Over each shoulder a toy robot carries a pair of dummy missiles, which are never fired. The pair lies on a steel plate and is clamped by one vertical M4 screw, with about 100 N, under a spacer 11.6 mm across whose hub is 7 mm and whose underside is 6.8 mm above the plate. Forward of that screw, at 14.1 mm, another screw head stands on the plate, 6.2 mm across and 1.9 high, and the plate's front corner ends at 20.2 mm. The plate is a 20 mm square with one diagonal along the missiles and its corners rounded to 2.5 mm. The mounting slips under a light push, so the piece carries little but its own weight, which should stay low. Small hands will hold it by the nose. 40,000 are needed each year.

One moulding holds both missiles, so a single screw fixes the pair. It is PP, in a two-plate mould parted through both axes.

The bodies are 7.2 mm thick and 13.4 apart. At the height of the other screw's head the gap between them is 7 mm, enough for its 6.2. A boss round the clamp screw runs from the plate to the spacer's hub, so the 100 N passes straight through it at about 4 MPa. Beside it the bodies' tops are cut flat to make room for the spacer.

Solid bodies would sink and weigh more. Slots from below bring most walls under 3 mm and leave a 2 mm keel. The inner fins meet in the middle and join the bodies at two stations. A hollow block with a split peg joins them too, 1.9 mm clear of the plate's corner. The lower tail fins hang behind the plate's rear edges with only about 0.1 mm between; if they touch, the screw's play in its holes lets the pair sit a little further back. The noses end 3.2 mm across, with the edge rounded to about 0.9 mm.

The peg has no lip: its tip runs straight to its end, 3.4 mm thick less the draft, which leaves 3.3 mm there. A lip 3.8 mm across would not come cleanly out of this mould: it would be an undercut of 0.2 mm a side, and the steel that forms the slit would keep the two halves from closing. This robot leaves the peg free and loses nothing.

The part in CadQuery (millimetres):

```python
"""Twin missile. The origin is on the clamp screw's axis, 3.6 mm above the plate; y runs to the noses, z up."""

import math

import cadquery as cq

HOLE = 4.3  # clearance for M4 (ISO 273, fine series)
DRAFT = 1
ROLLER_D = 11.6
MISSILE_D, MISSILE_SPACING = 7.2, 13.4
MISSILE_TAIL, MISSILE_SHOULDER, MISSILE_NOSE = -8, 38, 58
MISSILE_TAIL_CONE, MISSILE_TIP_R, MISSILE_TIP_ROUND = 0.3, 1.6, 0.8
MISSILE_SEAT, MISSILE_SEAT_D = 3.2, ROLLER_D + 0.2  # the flat under the spacer
FIN_STATIONS = (-7.5, 29)
FIN_ROOT, FIN_CHORD, FIN_T = 2.6, 7.5, 1.6
FIN_SPAN, FIN_TIP, FIN_TIP_T, FIN_RAKE = 7.6, 2.4, 1.3, 0.3
CORE_W, CORE_OFFSET, CORE_TOP, CORE_RUN = 1.3, 1.65, 1.2, (-5.5, 38)  # slots that hollow each body from below
NOSE_CORE_W, NOSE_CORE_TOP, NOSE_CORE_RUN = 2.2, 0.8, (39.5, 53)
EYE_D = 7.4  # a boss round the clamp screw, from the plate up to the spacer's hub: 100 N press it with 4 MPa
PYLON_AT, PYLON_W, PYLON_L, PYLON_H, PYLON_WALL = 26, 8, 8, 6.5, 1.5
PEG_D, PEG_L, PEG_TIP_D, PEG_TIP_L = 4, 4, 3.4, 3  # a split peg, which this robot leaves free
PEG_SLIT, PEG_SLIT_L = 1, 5  # no lip at the end: the steel in the slit would hold it in the mould


def flare(depth):
    """How much wider the draft makes a slot at its mouth."""
    return 2 * depth * math.tan(math.radians(DRAFT))


def missile_cores():
    """The slots beside each body's keel and in its nose, open downward."""
    start, end = CORE_RUN
    depth = CORE_TOP + MISSILE_D / 2
    slots = (
        cq.Workplane("XY", origin=(0, (start + end) / 2, -MISSILE_D / 2))
        .pushPoints([(body * MISSILE_SPACING / 2 + side * CORE_OFFSET, 0) for body in (-1, 1) for side in (-1, 1)])
        .rect(CORE_W + flare(depth), end - start + flare(depth))
        .extrude(depth, taper=DRAFT)
    )
    start, end = NOSE_CORE_RUN
    depth = NOSE_CORE_TOP + MISSILE_D / 2
    noses = (
        cq.Workplane("XY", origin=(0, (start + end) / 2, -MISSILE_D / 2))
        .rarray(MISSILE_SPACING, 1, 2, 1)
        .rect(NOSE_CORE_W + flare(depth), end - start + flare(depth))
        .extrude(depth, taper=DRAFT)
    )
    return slots.union(noses)


def pylon_core():
    """The pocket in the top of the pylon."""
    return (
        cq.Workplane("XY", origin=(0, PYLON_AT, 0))
        .rect(PYLON_W - 2 * PYLON_WALL, PYLON_L - 2 * PYLON_WALL)
        .extrude(PYLON_WALL - PYLON_H, taper=DRAFT)
    )


def fin_section(station, rise, chord, thickness):
    section = cq.Sketch().rect(thickness, chord).vertices().fillet(thickness / 3)
    return section.moved(cq.Location(cq.Vector(0, station + chord / 2, rise)))


radius, centre = MISSILE_D / 2, MISSILE_SPACING / 2
missile = (
    cq.Workplane("XY")
    .moveTo(0, MISSILE_NOSE)
    .lineTo(0, MISSILE_TAIL)
    .lineTo(radius / 2, MISSILE_TAIL)
    .lineTo(radius, MISSILE_TAIL + MISSILE_TAIL_CONE)
    .lineTo(radius, MISSILE_SHOULDER)
    .tangentArcPoint((MISSILE_TIP_R, MISSILE_NOSE - MISSILE_TIP_ROUND), relative=False)
    .radiusArc((MISSILE_TIP_R - MISSILE_TIP_ROUND, MISSILE_NOSE), -MISSILE_TIP_ROUND * 1.1)
    .close()
    .revolve(360, (0, 0, 0), (0, 1, 0))
)
for station in FIN_STATIONS:
    fin = (
        cq.Workplane("XY")
        .placeSketch(
            fin_section(station, FIN_ROOT, FIN_CHORD, FIN_T),
            fin_section(station + FIN_RAKE, FIN_SPAN, FIN_TIP, FIN_TIP_T),
        )
        .loft(ruled=True)
    )
    for turn in range(0, 360, 90):
        missile = missile.union(fin.rotate((0, 0, 0), (0, 1, 0), turn))
missile = missile.cut(cq.Workplane("YZ", origin=(-centre, 0, 0)).rect(200, 200).extrude(-FIN_SPAN))

pair = missile.translate((centre, 0, 0)).mirror("YZ", union=True)
for height in (MISSILE_SEAT, -radius):
    pair = pair.union(cq.Workplane("XY").circle(EYE_D / 2).extrude(height, taper=DRAFT))
pair = pair.cut(cq.Workplane("XY").circle(HOLE / 2).extrude(MISSILE_D, both=True))

pylon = cq.Workplane("XY", origin=(0, PYLON_AT, 0)).rect(PYLON_W, PYLON_L).extrude(-PYLON_H, taper=DRAFT)
peg = cq.Workplane("XY", origin=(0, PYLON_AT, -PYLON_H)).circle(PEG_D / 2).extrude(-PEG_L, taper=DRAFT)
peg_tip = (
    cq.Workplane("XY", origin=(0, PYLON_AT, -PYLON_H - PEG_L))
    .circle(PEG_TIP_D / 2)
    .extrude(-PEG_TIP_L, taper=DRAFT)
)
peg_slit = (
    cq.Workplane("XY", origin=(0, PYLON_AT, -PYLON_H - PEG_L - PEG_TIP_L))
    .rect(2 * PEG_D + flare(PEG_SLIT_L), PEG_SLIT + flare(PEG_SLIT_L))
    .extrude(PEG_SLIT_L, taper=DRAFT)
)
seat = cq.Workplane("XY", origin=(0, 0, MISSILE_SEAT)).circle(MISSILE_SEAT_D / 2).extrude(radius / 4)

result = (
    pair.union(pylon)
    .union(peg)
    .union(peg_tip)
    .cut(peg_slit)
    .cut(seat)
    .cut(missile_cores())
    .cut(pylon_core())
)
```
